One flat side of each tail link in a robot fish has to be closed for good, over the link's air chambers. Two links per fish make ten pieces a year.

The acrylic body behind it has this outline, measured from the joint axis (forward positive) and up from the belly:

- spine from -39 to -69, height 15 to 118;
- two arms forward to +16, heights 15 to 31 and 102 to 118;
- tongue back to -128, height 43 to 89.

The rims round the chambers are faced flat. The widest opening is 38 x 35. Nothing else mounts here.

Fresh water presses from outside with 0.03 MPa. The link should weigh about what it displaces, so mass on this one side counts.

A permanent, watertight closure on an acrylic body calls for acrylic too, cemented all round. I make it from 2 mm cast sheet.

Over the 38 x 35 opening, held at its edges, 0.03 MPa gives about 3 MPa and a sag near 0.03 mm. A thicker sheet would only add weight: the outline covers about 7,560 mm², so 2 mm already weighs 18 g.

The sheet is routed and not cut by laser, because cement crazes a laser-cut edge. The four inside corners therefore get a radius of 1.6 mm for the cutter. Everything else follows the body's outline. There are no holes, so the cement line is the only path to seal.

The part in CadQuery (millimetres):

```python
"""Segment back."""

import cadquery as cq

LINK_PITCH = 103
PLATE_T = 16
FORK_LOW, FORK_HIGH = 31, 102  # the faces of the two plates that look at each other
TONGUE_LOW, TONGUE_HIGH = 43, 89
PLATE_FRONT, SPINE_FRONT, SPINE_REAR = 16, -39, -69
TONGUE_REAR = -LINK_PITCH - 25
LINK_BACK_T = 2
LINK_BACK_R = 1.6  # the back is routed, since cement crazes a laser-cut edge

SEGMENT = [(PLATE_FRONT, FORK_LOW - PLATE_T), (PLATE_FRONT, FORK_LOW), (SPINE_FRONT, FORK_LOW), (SPINE_FRONT, FORK_HIGH), (PLATE_FRONT, FORK_HIGH),
           (PLATE_FRONT, FORK_HIGH + PLATE_T), (SPINE_REAR, FORK_HIGH + PLATE_T), (SPINE_REAR, TONGUE_HIGH), (TONGUE_REAR, TONGUE_HIGH),
           (TONGUE_REAR, TONGUE_LOW), (SPINE_REAR, TONGUE_LOW), (SPINE_REAR, FORK_LOW - PLATE_T)]

# the four inside corners lie between the plates, on the spine
inside = cq.selectors.BoxSelector((SPINE_REAR - 1, 0, FORK_LOW - 1), (SPINE_FRONT + 1, LINK_BACK_T, FORK_HIGH + 1))

result = (
    cq.Workplane("XZ")
    .polyline(SEGMENT)
    .close()
    .extrude(-LINK_BACK_T)
    .edges("|Y")
    .edges(inside)
    .fillet(LINK_BACK_R)
)
```
